In a robot cat toy this shaft carries the roll of the rump from a gearbox to a coupling. Heights along the shaft from the gearbox floor, mm:
- Coupling, pressed on: z -11.4 to -6.6.
- Clutch dog, pressed on: z -6.5 to 6.45.
- Bearing bush, pressed on: z 17.7 to 19.8.
- Bought position sensor: z 20 to 22.1, bore a 4 mm hexagon with one corner cut to 1.7 from the axis, 0.01 clearance.
- The three pressed pieces are plastic; their bores have the sensor's form, 0.05 tight across flats.
- All four must stand at the same angle, and assembly must not be able to turn one by 60°.
- Torque: 0.45 N·m when the clutch slips dry.
- Indoors, with no visible rust.
- 100,000 a year.

The sensor's bore sets the section, and I keep that section over the whole length. A stepped shaft would need more cuts and gain nothing, since every seat takes the same hexagon.

Drawn hexagon bar, 4 mm across flats, arrives with its flats finished. It is cut to 33.4 mm and chamfered in a lathe, and one corner is milled to 1.7 mm from the axis. That flat lets each piece go on in one position only.

Ordinary drawn bar is not close enough for these fits. To h11 it may measure 3.925 mm, and zinc of 5 µm on each face brings that to 3.935, loose in a bore of 3.95. A full 4.00 mm bar grows to 4.01 and uses up the sensor's clearance. The bar must therefore be ordered at 3.96 to 3.99 mm, which zinc brings to 3.97 to 4.00: 0.02 to 0.05 tight in the plastic, and 0.01 to 0.04 free in the sensor. For the same reason the corner is milled to 1.67 to 1.69 mm before zinc.

Torsion is low: 450 N·mm / (0.188 x 4³) = 37 MPa, a little more with the corner gone. Free-cutting steel is therefore strong enough, and zinc keeps rust off.

The shaft ends 0.1 mm inside the coupling and flush with the top of the sensor. The chamfers take 0.5 mm off the hexagon's flats at each end, so that the tight plastic bores start there without being shaved.

The milled flat sets their size. Chamfers of 0.2 mm would miss it: they leave an end of radius 1.8 mm and that flat lies at 1.7, so 1.2 mm of its edge would stay sharp and shave the bores, which are up to 0.02 mm tight there. With 0.5 mm the end has a radius of 1.5 mm, 0.2 inside the milled flat, and the hexagon's flats still reach 1.6 mm into the sensor.

CAD program (CadQuery, mm):

```python
"""Waist shaft."""

import math
import cadquery as cq

THIN = 1.2  # lid of the gearbox
SHAFT_AF, SHAFT_CHAMFER = 4, 0.5  # hexagon bar; the chamfer also bevels the end of the milled flat
SHAFT_FLAT = 1.7
BOX_DEPTH = 18.8
BOX_TOP = BOX_DEPTH + THIN
SENSOR = (11, 2.1)
WAIST_SHAFT_Z = (-11.3, BOX_TOP + SENSOR[1])


def keyed(across, flat, z0, z1):
    """A hexagon bar whose corner on -x is cut off at this distance from the middle."""
    keep = cq.Workplane("XY", origin=(-flat, 0, z0)).box(2 * across, 2 * across, z1 - z0, centered=(False, True, False))
    return (
        cq.Workplane("XY", origin=(0, 0, z0))
        .polygon(6, 2 * across / math.sqrt(3))
        .extrude(z1 - z0)
        .intersect(keep)
    )


def turned(points):
    """A body about z through points (radius, z)."""
    return cq.Workplane("XZ").polyline(points).close().revolve(360, (0, 0), (0, 1))


def hexagon_shaft(flat_distance, z0, z1):
    """Hexagon bar with chamfered ends."""
    corner, flat = SHAFT_AF / math.sqrt(3), SHAFT_AF / 2
    end, cone = flat - SHAFT_CHAMFER, corner + 0.1 - flat + SHAFT_CHAMFER
    return keyed(SHAFT_AF, flat_distance, z0, z1).intersect(
        turned([(0, z0), (end, z0), (corner + 0.1, z0 + cone), (corner + 0.1, z1 - cone), (end, z1), (0, z1)])
    )


result = hexagon_shaft(SHAFT_FLAT, *WAIST_SHAFT_Z)
```
